Datum: case centre line and floor; x to the right, y up.
- Front wall of the electrical bay in a side case of an air shower.
- Closes the front from y 1,680 to 2,150 between end returns at x ±930. Wall panels meet it below. Returns and wall panels are 1.0 mm steel with 15 mm inward lips.
- Two cover recesses, 687 mm wide, centred at x ±470, reach up to y 1,681.5 and join its lower edge.
- The bay's floor at y 1,690 and its top at y 2,150 are decks, welded to the panel's back by 25 mm flanges turned into the bay.
- Partitions of the filter bays below stand at x ±100 and ±840. Their 25 mm front flanges turn toward the recesses and reach up behind the lower joint to y 1,688.
- A roof bolts on with M6 from the chamber side at x ±170, ±500, ±830, y 2,090.
- Cables pass at x ±335 and ±665, y 2,090, in grommets for 40 mm holes.
- Pressure gauge at x -600, y 1,860: 114 mm body, three 4.2 mm tapping screws on 130 mm.
- Two lifting bars end on its inner face at x ±185, y 1,990; each puts about 500 N on it.
- Wiped with alcohol.
- 200 a year.

The panel is seen from the chamber, so its joints must be flush. Lips 15 mm deep turn inward at both ends and along the lower edge, and meet the neighbours' lips for welding and caulking. The end lips run from y 1,720 to 2,120, clear of the decks' flanges. The lower lips stop at the partitions, at x ±95 and ±845. Over each cover recess the sheet runs down flat to be welded to it. In the 31.5 mm between lip and recess the sheet ends at y 1,684; the partition's flange lies behind this gap, and sealant fills it flush.

Six 8.7 mm holes take self-clinching M6 nuts, because the roof's bolts come from the front and 1.0 mm sheet holds no M6 thread. Four 40 mm holes take the grommets. The gauge has a 115 mm hole, 1 mm over its body, and three 3.2 mm pilots.

It is laser-cut and folded from 1.0 mm galvanised steel, then powder-coated with the welded case.

The part in build123d (millimetres):

```python
"""Gauge fascia."""

import math
from build123d import *

WIDTH, LENGTH, HEIGHT = 2000, 2000, 2150
CASE = 250  # thickness of a side case
CHAMBER = WIDTH - 2 * CASE
CEILING = 2050
SHEET = 1.0
STOUT = 1.5
BEND = 3  # inside radius on the long panels and frames; small pieces are bent to one thickness
FLANGE = 25  # welding flange of decks, partitions and roof
CLINCH = {5: (6.4, 8.7, 2), 6: (8.7, 11, 4)}  # self-clinching nuts: hole, body, height
PILOT = 3.2
GROMMET = 40
PACKER_T = 2
SPAN = CHAMBER - 2 * PACKER_T  # over a door frame or roof tray


def grid(xs, ys):
    return [(x, y) for x in xs for y in ys]


def row(pitch, count, middle=0):
    return [middle + pitch * (k - (count - 1) / 2) for k in range(count)]


def circle(d, count, start=45):
    return [(d / 2 * math.cos(a), d / 2 * math.sin(a)) for a in (math.radians(start + 360 * k / count) for k in range(count))]


def grown(size, by):
    return size[0] + 2 * by, size[1] + 2 * by


WALL_END = 930  # where wall panels and fascia meet the shell's return, behind the jamb
WALL_TOP = 1680
BLOWER_DECK, UPPER_DECK = 590, 1690  # floor and ceiling of the filter bays
LIP, LIP_BEND, LIP_CLEAR = 15, BEND + SHEET, 5  # the skins meet in lips, which are folded inward between the decks
STOREYS = [(low + LIP_CLEAR, high - LIP_CLEAR) for low, high in ((FLANGE, BLOWER_DECK - FLANGE), (BLOWER_DECK, WALL_TOP), (UPPER_DECK + FLANGE, HEIGHT - FLANGE))]
BAY_X, BAY_Y = 470, (BLOWER_DECK + UPPER_DECK) / 2
BAY = (740, UPPER_DECK - BLOWER_DECK)
CHASE_LIP, END_LIP = (LIP_CLEAR, BAY_X - BAY[0] / 2 - LIP_CLEAR), (BAY_X + BAY[0] / 2 + LIP_CLEAR, WALL_END - LIP_CLEAR)  # under the fascia, beside a bay
PAN_GAP = 2
PANEL = (680, 2 * (WALL_TOP - BAY_Y - PAN_GAP))
ROOF = (SPAN, LENGTH / 2)
ROOF_BOLT_Z = 40
ROOF_SIDE_BOLTS = row(330, 3)
ROOF_WAYS = SIGNAL_WAY, POWER_WAY = row(330, 2)  # where cables cross a tray, each kind on its own ribs
FASCIA_BOLTS = grid([x + end for end in row(ROOF[1], 2) for x in ROOF_SIDE_BOLTS], [CEILING + ROOF_BOLT_Z])
SIGNAL_X, POWER_X, CROSSING_Y = ROOF[1] / 2 - SIGNAL_WAY, ROOF[1] / 2 - POWER_WAY, CEILING + ROOF_BOLT_Z
FASCIA_GROMMETS = grid(row(2 * SIGNAL_X, 2) + row(2 * POWER_X, 2), [CROSSING_Y])
GAUGE_AT, GAUGE_D, GAUGE_SCREWS = (-600, 1860), 114, circle(130, 3, 90)
MIDDLE = [(0, 0)]


def folded(path, t, radii):
    """The section of a strip that is folded along path, with the metal on its left; radii: inside, one for all corners or one for each."""
    points = [Vector(p) for p in path]
    ways = [(b - a).normalized() for a, b in zip(points, points[1:])]
    lefts = [Vector(-w.Y, w.X) for w in ways]
    far = [p + (a + b) * (t / (1 + a.dot(b))) for p, a, b in zip(points, lefts[:1] + lefts, lefts + lefts[-1:])]
    turns_left = [a.cross(b).Z > 0 for a, b in zip(ways, ways[1:])]
    radii = radii if isinstance(radii, tuple) else [radii] * len(turns_left)
    with BuildSketch() as section:
        with BuildLine():
            FilletPolyline(points, radius=[r + t * left for r, left in zip(radii, turns_left)])
            FilletPolyline(far, radius=[r + t * (not left) for r, left in zip(radii, turns_left)])
            Line(points[0], far[0])
            Line(points[-1], far[-1])
        make_face()
    return section.sketch


def oblongs(size, spots, corner):
    with BuildSketch() as outline:
        with Locations(*spots):
            RectangleRounded(*size, corner) if corner else Rectangle(*size)
    return outline.sketch


def blank(size, t, corner=0, at=(0, 0), z=0):
    extrude(Plane.XY.offset(z) * oblongs(size, [at], corner), t)


def holes(d, spots=MIDDLE, on=Plane.XY, reach=5):
    with Locations(*[on.location * Pos(*spot) for spot in spots]):
        Cylinder(d / 2, 2 * reach, mode=Mode.SUBTRACT)


def lips(edge, spans):
    """Lips along the y axis of edge, on a sheet that lies toward its -x with its face on z = 0."""
    section = folded([(0, -LIP), (0, 0), (-2 * LIP_BEND, 0)], SHEET, BEND)
    for low, high in spans:
        extrude(edge * (level_plane((low + high) / 2) * section), abs(high - low) / 2, both=True)


def moved(spots, to):
    return [(x + to[0], y + to[1]) for x, y in spots]


def level_plane(y):
    """A face across y, on which spots are (x, z)."""
    return Plane.XZ.offset(-y)


def fascia_blank():
    with BuildPart() as fascia:
        blank((2 * (WALL_END - LIP_BEND), HEIGHT - WALL_TOP - LIP_BEND), SHEET, at=(0, (HEIGHT + WALL_TOP + LIP_BEND) / 2), z=-SHEET)
        blank((grown(PANEL, PAN_GAP + STOUT)[0], 2 * LIP_BEND), SHEET, at=(BAY_X, WALL_TOP + LIP_BEND), z=-SHEET)  # reaches down to the recess
        lips(Pos(WALL_END, 0), STOREYS[-1:])
        lips(Pos(0, WALL_TOP) * Rot(0, 0, -90), [(0, CHASE_LIP[1]), END_LIP])
        mirror(about=Plane.YZ)
        holes(CLINCH[6][0], FASCIA_BOLTS)
        holes(GROMMET, FASCIA_GROMMETS)
    return fascia.part


with BuildPart() as fascia:
    add(fascia_blank())
    holes(GAUGE_D + 1, [GAUGE_AT])
    holes(PILOT, moved(GAUGE_SCREWS, GAUGE_AT))

result = fascia.part
```
